A child sets our toy robot to off, walking or push-ups with one fingertip control on its belly. Design the piece that the finger moves.

The datum is the middle of the slot, on the belly's outer face. The slot is 7 mm wide and 11.2 mm long with round ends, in a wall 1.2 mm thick. Behind the wall there is room 10 mm wide and 20 mm long. The switch's body ends 2.6 mm behind the datum. Its lever is 2 mm long in the sliding direction, 1.5 mm wide and stands 3 mm off the body, so it reaches 0.4 mm in front of the belly. It clicks at the middle and 2 mm to either side, at about 2 N.

The slot should not gape in any position. The piece goes in from inside, before the switch. Indoor use, sticky fingers, 100,000 a year.

The lever already stands 0.4 mm proud of the belly, so the knob has to cover it and still give grip. It is 6.6 mm across, which leaves 0.2 mm to each side of the slot, and stands 1.8 mm proud with three shallow grooves across the sliding direction.

Behind the wall the knob widens to a plate 15.2 × 9.4 mm and 1.05 mm thick. It traps the piece without a fastener, 0.15 mm behind the wall and 0.2 mm off the switch. With the lever 2 mm off centre the plate's edge just reaches the slot's end, so the slot stays covered, though with no overlap to spare there.

The socket for the lever is 3 mm deep. It is 1.46 mm wide, a light press on the 1.5 mm lever, and 2.05 mm long, so there is almost no lost motion. ABS, injection moulded, parted under the plate and gated on its hidden end.

The model, in CadQuery:

```python
"""Slider. A ribbed knob on a plate that covers its slot; it sits on the switch's lever. x is the way it slides.
z points out of the belly; z = 0 is the plate's underside, 2.4 mm behind the belly's outer face."""

import cadquery as cq

SLIDER_TRAVEL = 2
OVERTRAVEL = 0.3
KNOB_D = 6.6
BELLY_X = 33.2
BELLY_WALL = 1.2
PLAY = 0.15
PRESS = 0.04
BOARD_X, BOARD_T = 24.9, 1.2
SWITCH_H = 4.5
SWITCH_LEVER = (2, 1.5, 3)
SLIDER_X = BOARD_X + BOARD_T + SWITCH_H + 0.2

plate, high = BELLY_X - BELLY_WALL - PLAY - SLIDER_X, BELLY_X + 1.8 - SLIDER_X

slider = (
    cq.Workplane("XY")
    .rect(KNOB_D + 4 * SLIDER_TRAVEL + 2 * OVERTRAVEL, KNOB_D + 2.8)
    .extrude(plate)
    .edges("|Z")
    .fillet(2.5)
)
knob = cq.Workplane("XY", origin=(0, 0, plate)).circle(KNOB_D / 2).extrude(high - plate, taper=1)
grooves = cq.Workplane("XY", origin=(0, 0, high)).rarray(1.5, 1, 3, 1).box(0.6, KNOB_D, 0.6)
lever = (
    cq.Workplane("XY")
    .rect(SWITCH_LEVER[0] + 0.05, SWITCH_LEVER[1] - PRESS)
    .extrude(SWITCH_LEVER[2])
)

result = slider.union(knob).cut(grooves).cut(lever)
```
